- One of two posts of a fork in which a floodlight tilts; this one also closes the end of the fork's crossbar.
- Datum: underside of the crossbar. The bar is a tube of 25 x 50 mm with a 3 mm wall, and its end is welded to the side facing the lamp, from 0 to 50 mm up.
- Tilt axis: 333 mm up, square to that side. An M10 screw passes through.
- Lamp side: a 30 mm friction washer. Far side: a 20 mm washer and a spacer of 16 mm diameter and 22 mm length, pushed in flush.
- Loads: 2.5 kN clamp force; 200 N fore and aft at the axis.
- Flat caps are welded on both ends. Rain gets in past the spacer and must leave through the crossbar.
- 4,000 a year.

The shove acts 283 mm above the crossbar's top: 200 N x 283 mm = 57 N m, or 34 MPa in a 25 x 25 x 3 mm tube. Beside the weld 6061-T6 keeps 115 MPa.

The tube is sawn to 356 mm, so 23 mm stands above the tilt axis and the 30 mm washer has metal behind it there. The lamp side gets a 10.5 mm hole for the screw, and the far side a 16.5 mm hole for the spacer, which stands on the inside of the lamp-side wall. The clamp force thus bypasses the hollow.

Low on the lamp side is an 8 mm drain, centred 7 mm up. Its lower edge is level with the crossbar's inner floor, so water runs straight in. The holes are drilled in a jig, and powder coating follows welding.

The part in OpenSCAD (millimetres):

```openscad
// Outer upright.

$fn = 96;

TUBE = 25;
TUBE_WALL = 3;
TUBE_R = 2.5;
DRAIN_D = 8;
SLEEVE_PLAY = 0.5;
BAR_Z = 312;
PIVOT_Z = 645;
UPRIGHT_TOP = 668;
DRAIN_AT = TUBE_WALL + DRAIN_D / 2;  // the uprights drain through the crossbar
PIVOT_HOLE = 10.5;
PIVOT_SLEEVE_D = 16;

// Along z, with a bolt hole toward +x and the crush sleeve's way in toward -x.
module sleeved_tube(length, at, hole, sleeve_d) {
    bore = TUBE - 2 * TUBE_WALL;
    difference() {
        linear_extrude(length)
            difference() {
                offset(r = TUBE_R) offset(delta = -TUBE_R)
                    square(TUBE, center = true);
                square(bore, center = true);
            }
        translate([0, 0, at]) {
            rotate([0, 90, 0]) cylinder(d = hole, h = TUBE);
            rotate([0, -90, 0]) cylinder(d = sleeve_d + SLEEVE_PLAY, h = TUBE);
        }
    }
}

difference() {
    sleeved_tube(UPRIGHT_TOP - BAR_Z, PIVOT_Z - BAR_Z, PIVOT_HOLE, PIVOT_SLEEVE_D);

    // drain into the crossbar's end
    translate([0, 0, DRAIN_AT])
        rotate([0, 90, 0])
            cylinder(d = DRAIN_D, h = TUBE);
}
```
